This is the visible white wall round a table-top robot's pedestal. Posts inside carry the robot, so the wall takes only knocks and a resting hand.

Datum: the drum's axis and the top of the base plate; angles count from the front. The plate is 270 mm across, and the wall stands on it, flush. Three bracket toes of radius 131.4 centre it below; the lip of the pedestal's cover, also radius 131.4, centres it at the top, where the seam is 232 up. A separate door fills the rear 92 degrees. Two upright tabs with faces at radius 132 offer M3 threads at ±130.5 degrees, 20 and 210 up. Three ultrasonic sensors look out at 0 and ±48 degrees, 30 up: each has two eyes 10 mm across and 22 apart, whose flat faces lie in a plane 130.6 from the axis. Thirty a year, used indoors.

A plain cylinder doesn't need a print or a mould. I roll it hot over a form from 3 mm white ABS sheet. The wall is 624 x 232 mm in the flat, but extruded sheet shrinks along its length when it is heated through: 1% would be 6 mm, and the screw holes have only 0.4 mm of play. So I start from a blank of 650 x 245 mm, and trim it and drill all its holes after forming. Formed hot, it keeps its radius by itself, and the four screws needn't hold it round. The sheet's own colour saves painting.

With 3 mm of wall the inside lies at radius 132. That clears the toes and the lip by 0.6 mm and rests on the tabs. The wall covers 268 degrees and leaves the back to the door. Six 11 mm holes, in pairs 22 apart, are a little wider than the sensors' eyes. Four 3.4 mm holes near the rear edges take M3 screws into the tabs.

The part in CadQuery (millimetres):

```python
"""Drum."""

import math
import cadquery as cq

CLEAR = {2: 2.4, 2.5: 2.9, 3: 3.4}  # ISO 273 medium
DRUM_R = 135
DRUM_WALL = 3
DRUM_TOP = 250
TOP_EDGE_R = 10
FOOT_H = 6
BASE_T = 2
FLOOR = FOOT_H + BASE_T
DRUM_SEAM = DRUM_TOP - TOP_EDGE_R
RANGER_Z, RANGER_ANGLES, RANGER_PITCH, RANGER_HOLE = 38, (-48, 0, 48), 22, 11
DOOR_HALF = 46
TAB_ANGLES = (DOOR_HALF - 180, 180 - DOOR_HALF)
TAB_ROWS, TAB_SPREAD = (20, 210), 3.5  # heights of each tab's screws, and their degrees from the upright joint between wall and door

DRUM_SCREWS = [a - math.copysign(TAB_SPREAD, a) for a in TAB_ANGLES]
RANGER_HALF_ANGLE = math.degrees(math.asin(RANGER_PITCH / 2 / DRUM_R))


def polar(angle, radius):
    a = math.radians(angle)
    return radius * math.sin(a), -radius * math.cos(a)


def drum_place(angle, z, radius=DRUM_R):
    """A place on the drum's wall, with its Z outward; z counts from the base plate."""
    a = math.radians(angle)
    return cq.Plane(
        origin=(*polar(angle, radius), z),
        xDir=(math.cos(a), math.sin(a), 0),
        normal=(*polar(angle, 1), 0),
    )


def drum_wall(start, arc, low, high):
    middle, end = start + arc / 2, start + arc
    inner = DRUM_R - DRUM_WALL
    return (
        cq.Workplane("XY", origin=(0, 0, low))
        .moveTo(*polar(start, DRUM_R))
        .threePointArc(polar(middle, DRUM_R), polar(end, DRUM_R))
        .lineTo(*polar(end, inner))
        .threePointArc(polar(middle, inner), polar(start, inner))
        .close()
        .extrude(high - low)
    )


DRUM_H = DRUM_SEAM - FLOOR

drum = drum_wall(TAB_ANGLES[0], 2 * TAB_ANGLES[1], 0, DRUM_H)
for place in [drum_place(a + s * RANGER_HALF_ANGLE, RANGER_Z - FLOOR) for a in RANGER_ANGLES for s in (-1, 1)]:
    drum = drum.cut(cq.Workplane(place).circle(RANGER_HOLE / 2).extrude(-2 * DRUM_WALL))
for place in [drum_place(a, z) for a in DRUM_SCREWS for z in TAB_ROWS]:
    drum = drum.cut(cq.Workplane(place).circle(CLEAR[3] / 2).extrude(-2 * DRUM_WALL))

result = drum
```
